- Connects a gearmotor shaft to a two-disc track sprocket.
- Datum: motor mounting face, z outward along the shaft, mm.
- Shaft: 4 diameter, tip at z 12 (11.5 at the shortest), 3.5 across its flat from z 4 to the tip. The fixed bush ends at z 2.5.
- Two motor screw heads, 5.7 diameter, centred 8.5 off the axis, reach z 3.2.
- Inner disc: z 21.6 to 23.5, hole 14.15 with two flats 12.15 apart.
- Outer disc: z 41.5 to 43.4, hole 5. An M3 × 8 centre screw and a 1.3 thick washer floor press on its outer face.
- Pillars between the discs, 5.4 across corners, stand 16 off the axis.
- Torque 0.93 N m at stall; knocks of 46 N across the axis at z 32.5.
- Removable with hex keys; 2,000 a year.

Nearly every surface is round about one axis, so the hub is turned from 6061-T6 bar. The flats are milled and the set-screw holes tapped afterwards.

The 4.02 mm bore is 8.8 mm deep with a flat floor. Pushed home, the hub stops on the shaft's tip, 0.7 mm from the bush, or 0.2 mm with the shortest shaft. A 10 mm heel, 1.1 mm long, keeps the 16 mm body clear of the motor screws. Two M3 set screws bear on the flat, each with 6 mm of wall for its thread.

A 14 mm neck with flats 12 mm apart keys the inner disc and lets it float along the axis. Only the outer disc is clamped, on an 11.5 mm shoulder, so the two seats do not fight. A 4.97 mm spigot centres that disc. It is 1.6 mm long in a 1.9 mm disc, so the washer presses on the disc and not on the spigot.

The part in CadQuery (millimetres):

```python
"""Drive hub: z = 0 is its end towards the motor, 3.2 mm outward of the motor's mounting face. The y values run outward from the chassis's middle."""

import cadquery as cq

DISC_T = 1.9  # the stock gauge nearest to 2 mm
WHEEL_PILLAR_L = 18
TRACK_Y = 107
WHEEL_IN = TRACK_Y - WHEEL_PILLAR_L / 2 - DISC_T  # y of a wheel's inner face
WHEEL_OUT = TRACK_Y + WHEEL_PILLAR_L / 2 + DISC_T
DECK_W = 152
DECK_T = 1.52
PAN_T = DECK_T
PAN_W = DECK_W
WALL_OUT = PAN_W / 2
WALL_IN = WALL_OUT - PAN_T
M3 = 3
END_THREAD, END_TAP_DRILL, END_DRILL_DEPTH = 8, 2.5, 10.5  # M3 for the centre screw
CHAMFER = 0.4
BOSS_H = 2.5
SHAFT_D = 4
SHAFT_L = 12
HUB_D, HUB_CHAMFER = 16, 0.3
HUB_BUSH_GAP = 0.7  # pushed home, the hub stops on the shaft's tip and stays clear of the bush with the shortest shaft (11.5)
HUB_Y = WALL_IN + BOSS_H + HUB_BUSH_GAP
HUB_BORE_D, HUB_BORE_L = SHAFT_D + 0.02, SHAFT_L - BOSS_H - HUB_BUSH_GAP  # flat-bottomed
HUB_HEEL_D, HUB_HEEL_L = 10, 1.1  # fits between the motor screws' heads, and covers the step of the shaft's flat
HUB_BODY_L = WHEEL_IN - 0.3 - HUB_Y  # the inner disc floats along the flats; only the outer one is clamped
HUB_L = WHEEL_OUT - DISC_T - HUB_Y  # to the shoulder that the outer disc is clamped on
HUB_NECK_D = 14
HUB_NECK_AF = 12
HUB_NOSE_FROM = HUB_BODY_L + 4  # beyond the flats the hub is round, HUB_NOSE_D across
HUB_NOSE_D = 11.5  # its shoulder holds 1.4 N m by friction under the centre screw
SPIGOT_HOLE_D, SPIGOT_PLAY, SPIGOT_L = 5, 0.03, 1.6  # centres the outer disc, and ends short of the cone washer
SPIGOT_D = SPIGOT_HOLE_D - SPIGOT_PLAY
HUB_END = HUB_L + SPIGOT_L
SET_SCREW_ZS = (3.4, 7.2)  # both bear on the shaft's flat


def turned(profile):
    """A half section of (r, z) points, revolved about z."""
    return cq.Workplane("XZ").polyline(profile).close().revolve(360, (0, 0, 0), (0, 1, 0))


def blind_hole(mouth, way, d, depth, drill, drill_depth):
    """A tapped hole at z = mouth that runs along way, with its drill's point and a broken edge."""
    steps = [(0, 0), (d / 2 + 0.2, 0), (d / 2, 0.2), (d / 2, depth), (drill / 2, depth), (drill / 2, drill_depth), (0, drill_depth + 0.3 * drill)]
    return turned([(r, mouth + way * z) for r, z in steps])


profile = [(0, HUB_BORE_L), (HUB_BORE_D / 2, HUB_BORE_L), (HUB_BORE_D / 2, HUB_CHAMFER), (HUB_BORE_D / 2 + HUB_CHAMFER, 0),
           (HUB_HEEL_D / 2 - CHAMFER, 0), (HUB_HEEL_D / 2, CHAMFER), (HUB_HEEL_D / 2, HUB_HEEL_L),
           (HUB_D / 2 - CHAMFER, HUB_HEEL_L), (HUB_D / 2, HUB_HEEL_L + CHAMFER), (HUB_D / 2, HUB_BODY_L - CHAMFER), (HUB_D / 2 - CHAMFER, HUB_BODY_L),
           (HUB_NECK_D / 2, HUB_BODY_L), (HUB_NECK_D / 2, HUB_NOSE_FROM - (HUB_NECK_D - HUB_NOSE_D) / 2), (HUB_NOSE_D / 2, HUB_NOSE_FROM),
           (HUB_NOSE_D / 2, HUB_L - HUB_CHAMFER), (HUB_NOSE_D / 2 - HUB_CHAMFER, HUB_L),
           (SPIGOT_D / 2, HUB_L), (SPIGOT_D / 2, HUB_END - HUB_CHAMFER), (SPIGOT_D / 2 - HUB_CHAMFER, HUB_END), (0, HUB_END)]
flats = (
    cq.Workplane("XY", origin=(0, 0, HUB_BODY_L))
    .pushPoints([(way * (HUB_NECK_AF + HUB_D) / 2, 0) for way in (-1, 1)])
    .rect(HUB_D, HUB_D)
    .extrude(HUB_L)
)
set_screws = cq.Workplane("YZ").pushPoints([(0, z) for z in SET_SCREW_ZS]).circle(M3 / 2).extrude(HUB_D)

result = (
    turned(profile)
    .cut(flats)
    .cut(blind_hole(HUB_END, -1, M3, END_THREAD, END_TAP_DRILL, END_DRILL_DEPTH))
    .cut(set_screws)
)
```
